Design the door plate of a home safe. It closes an opening of 308 x 208 with a gap of 2. Datum is the opening's centre, seen from the front, in mm.

A fascia, 206 x 100, centred at (-39, 12), must hide every hole. These pass through or locate in the plate:

- knob bush, 13.5 across: (-92.5, 12)
- lock barrel, 19 with level flats 16 apart: (-33.5, 12)
- post peg, 8 across: (-66, -16)
- pegs 5 x 3: (-133.5, 30) and (-133.5, -6)
- pegs 4 x 2: (-60, 30) and (-51.1, 57.8)
- 2.9 screws: (-115, -18), (-115, 42), (43, -26), (43, 50)
- standoffs, 4.2 across: x = -11 and 39, y = 0 and 40
- cable grommet for a level slot 31 x 11: (22, -16.5)

All pegs are 2.5 long. The knob may be pulled with 200 N; bolts hold the door at x = -142, hinges at x = 135.6. 50,000 a year.

The plate has to stay flat under a pull and locate the whole lock. I make it a single flat piece of DC01, 304 x 204 x 3 mm, pierced and blanked in one stroke and powder-coated after welding.

Thickness comes from the pull. As a beam between bolts and hinges, the plate bends by 0.3 mm at the knob, with 28 MPa beside the bush hole. At 1.5 mm it would bend 2.5 mm. The 3 mm also swallows the 2.5 mm pegs, so none stands out under the fascia.

Flat pegs go into round holes just over their diagonals: 6 mm for 5 x 3, 4.7 mm for 4 x 2. Round punches are simple and last. The smallest hole is 3.4 mm, for the screws, still more than the thickness. The lock's hole keeps its flats, with 0.2 mm of play, so the barrel can't turn.

The part in FreeCAD (millimetres):

```python
"""Door."""

import math

import FreeCAD as App
import Part
from FreeCAD import Vector

WIDTH = 350
HEIGHT = 250
MIDDLE = HEIGHT / 2
BORDER = 21
DOOR_T = 3
DOOR_GAP = 2
DOOR_W, DOOR_H = WIDTH - 2 * (BORDER + DOOR_GAP), HEIGHT - 2 * (BORDER + DOOR_GAP)
FASCIA_X, AXIS_Z = -39, 137
WELL_U = -53.5
KEYHOLE_U = 5.5
FASCIA_SCREWS = [(-76, -30), (-76, 30), (82, -38), (82, 38)]
KEY_U = 61
RIBBON_V = -28.5
RIBBON_SLOT = (31, 11)
KNOB_X = FASCIA_X + WELL_U
BUSH_SPIGOT = 13.5
PIN_D = 8
PLATE_T = 2
GUIDE_X = -135
GUIDE_T = 3
GUIDE_PEG_PITCH = 36
GUIDE_PEG_HOLE = 6
POST_X = -66
POST_Z = 109
LOCK_X = FASCIA_X + KEYHOLE_U
LOCK_D = 19
LOCK_FLATS = 16
LOCK_PLAY = 0.2
BLOCKER_X = -60
BLOCKER_TIP = AXIS_Z + 9
STROKE = 4.5
OVERLAP = 3.5
SHELF_PITCH = 7.5
BRACKET_PEG_W, BRACKET_PEG_HOLE = 4, 4.7
BLOCKER_RISE = SHELF_PITCH + PLATE_T + OVERLAP + STROKE
SHELF_Z = BLOCKER_TIP + BLOCKER_RISE  # the face of the bracket that the blocker's collar rests on
LINK_DROP = 2.5
COIL_AXIS = 7.9
PLUNGER_CLIP = 5
PLUNGER_FORK = 6
PLUNGER_EYE = PLUNGER_CLIP + PLUNGER_FORK / 2 + 0.3  # above the frame, when pulled in
COIL_DROP = LINK_DROP + PLUNGER_EYE + STROKE  # from the collar's shelf to the solenoid
BOARD_X = 14
BOARD_Z = 145
STANDOFF_D = 4.2
BOARD_SCREWS = [(x, y) for x in (-25, 25) for y in (-20, 20)]
BRACKET_WALL = -COIL_AXIS - PLATE_T / 2
TIP_SHELF = PLATE_T / 2 + SHELF_PITCH
BRACKET_PEGS = [(0, TIP_SHELF), (BRACKET_WALL, -COIL_DROP - BRACKET_PEG_W)]
DOOR_HOLES = [(KNOB_X, AXIS_Z - MIDDLE, BUSH_SPIGOT + 0.2), (POST_X, POST_Z - MIDDLE, PIN_D + 0.2)]  # x, y and diameter, all behind the fascia
DOOR_HOLES += [(GUIDE_X + GUIDE_T / 2, AXIS_Z + side * GUIDE_PEG_PITCH / 2 - MIDDLE, GUIDE_PEG_HOLE) for side in (-1, 1)]
DOOR_HOLES += [(BLOCKER_X - x, SHELF_Z - z - MIDDLE, BRACKET_PEG_HOLE) for x, z in BRACKET_PEGS]
DOOR_HOLES += [(FASCIA_X + u, AXIS_Z + v - MIDDLE, 3.4) for u, v in FASCIA_SCREWS]
DOOR_HOLES += [(BOARD_X + x, BOARD_Z - y - MIDDLE, STANDOFF_D) for x, y in BOARD_SCREWS]
LOCK_AT, RIBBON_AT = (LOCK_X, AXIS_Z - MIDDLE), (FASCIA_X + KEY_U, AXIS_Z + RIBBON_V - MIDDLE)


def round_ended(length, width, flat):
    """A face with two flats along x, joined by an arc at each end."""
    x, y, end = flat / 2, width / 2, length / 2
    edges = [
        Part.LineSegment(Vector(-x, -y, 0), Vector(x, -y, 0)).toShape(),
        Part.Arc(Vector(x, -y, 0), Vector(end, 0, 0), Vector(x, y, 0)).toShape(),
        Part.LineSegment(Vector(x, y, 0), Vector(-x, y, 0)).toShape(),
        Part.Arc(Vector(-x, y, 0), Vector(-end, 0, 0), Vector(-x, -y, 0)).toShape(),
    ]
    return Part.Face(Part.Wire(edges))


def lock_section(play):
    diameter, flats = LOCK_D + play, LOCK_FLATS + play
    return round_ended(diameter, flats, math.sqrt(diameter**2 - flats**2))


def ribbon_section():
    length, width = RIBBON_SLOT
    return round_ended(length, width, length - width)


door = Part.makeBox(DOOR_W, DOOR_H, DOOR_T, Vector(-DOOR_W / 2, -DOOR_H / 2, 0))
corners = [edge for edge in door.Edges if edge.BoundBox.ZLength > DOOR_T / 2]
door = door.makeFillet(DOOR_T / 2, corners)
for x, y, diameter in DOOR_HOLES:
    door = door.cut(Part.makeCylinder(diameter / 2, DOOR_T, Vector(x, y, 0)))
for section, at in [(lock_section(LOCK_PLAY), LOCK_AT), (ribbon_section(), RIBBON_AT)]:
    door = door.cut(section.translated(Vector(*at, 0)).extrude(Vector(0, 0, DOOR_T)))

result = door
Part.show(result)
```
